- Uppermost plate in a robot joint. It holds an encoder's read head and the wires that leave the hollow shaft.
- Datum: joint axis, angles from the side port.
- Stands on four M3 hexagon standoffs, 5 mm across flats, at radius 50 mm, at 30, 135, 225 and 330°. The cap's standoffs screw down on top of it.
- Read head: hangs underneath at 180°, on two M2 screws 13 mm apart at radius 21 mm. It must stay steady over a code ring 0.5 mm away.
- Wires: a rubber grommet for a 9 mm hole and 2 mm sheet, on the axis.
- The board 16 mm below has plugs at radius 38 mm, at about ±12° and at 270°, and five more at radius 39 to 44 mm, at about 47, 68, 186, 208 and 313°; they must come out with the plate in place.
- The brake's solenoid rises past the plate at 90°: 12 mm wide, from radius 44.5 to 54.5 mm.
- 12,000 a year.

The plugs decide the outline: a full disc out to the standoffs would cover them. So the plate is a small disc, 68 mm across, with four arms 7.6 mm wide that reach the standoffs. Flats 24.5 mm from the axis, at 0° and 270°, free the plugs there.

It is stamped from 2 mm 5052-H32, the thickness that the grommet's groove takes. It has no bends, so the read head's face stays parallel to the code ring. The head weighs only a few grams, and all four arms are clamped between standoffs, which keeps the 0.5 mm gap steady.

The arms are a little wider than the standoffs' 5.8 mm corners and leave 2.1 mm of metal beside each 3.4 mm hole. The head's two holes are 2.4 mm, so it can be shifted against a gauge before it is tightened. The 9 mm hole is central, and the wires come straight up out of the shaft.

CAD program (FreeCAD, mm):

```python
"""Large rear plate."""

import math
import FreeCAD as App
import Part
from FreeCAD import Vector

posts = (30, 135, 225, 330)
post_r = 50
ring_r = 22
rear_r = 34
reader_angle = 180
lead_angle = 270
REAR_PLATE = 2
HEAD_SCREWS = 13
CLEARANCE = {2: 2.4, 3: 3.4}
Z = Vector(0, 0, 1)


def polar(r, angle):
    return Vector(r * math.cos(math.radians(angle)), r * math.sin(math.radians(angle)), 0)


def pair(r, angle, apart):
    """Two screws side by side, at a radius and an angle."""
    return [App.Rotation(Z, angle).multVec(Vector(r, way * apart / 2, 0)) for way in (1, -1)]


GROMMET_HOLE = 9
ARM_WIDTH = 7.6

plate = Part.makeCylinder(rear_r, REAR_PLATE)
for angle in (0, lead_angle):  # flats that leave the plugs free
    flat = Part.makeBox(20, 2 * rear_r, REAR_PLATE, Vector(0.72 * rear_r, -rear_r, 0))
    plate = plate.cut(flat.rotated(Vector(), Z, angle))

# an arm from the centre to each post, with a round end
w = ARM_WIDTH / 2
a, b, c, d = Vector(0, -w, 0), Vector(post_r, -w, 0), Vector(post_r, w, 0), Vector(0, w, 0)
outline = Part.Wire([
    Part.LineSegment(a, b).toShape(),
    Part.Arc(b, Vector(post_r + w, 0, 0), c).toShape(),
    Part.LineSegment(c, d).toShape(),
    Part.LineSegment(d, a).toShape(),
])
arm = Part.Face(outline).extrude(Vector(0, 0, REAR_PLATE))
plate = plate.multiFuse([arm.rotated(Vector(), Z, angle) for angle in posts]).removeSplitter()

holes = [Part.makeCylinder(GROMMET_HOLE / 2, REAR_PLATE)]
holes += [Part.makeCylinder(CLEARANCE[3] / 2, REAR_PLATE, polar(post_r, angle)) for angle in posts]
holes += [Part.makeCylinder(CLEARANCE[2] / 2, REAR_PLATE, p) for p in pair(ring_r - 1, reader_angle, HEAD_SCREWS)]

result = plate.cut(holes).removeSplitter()
Part.show(result)
```
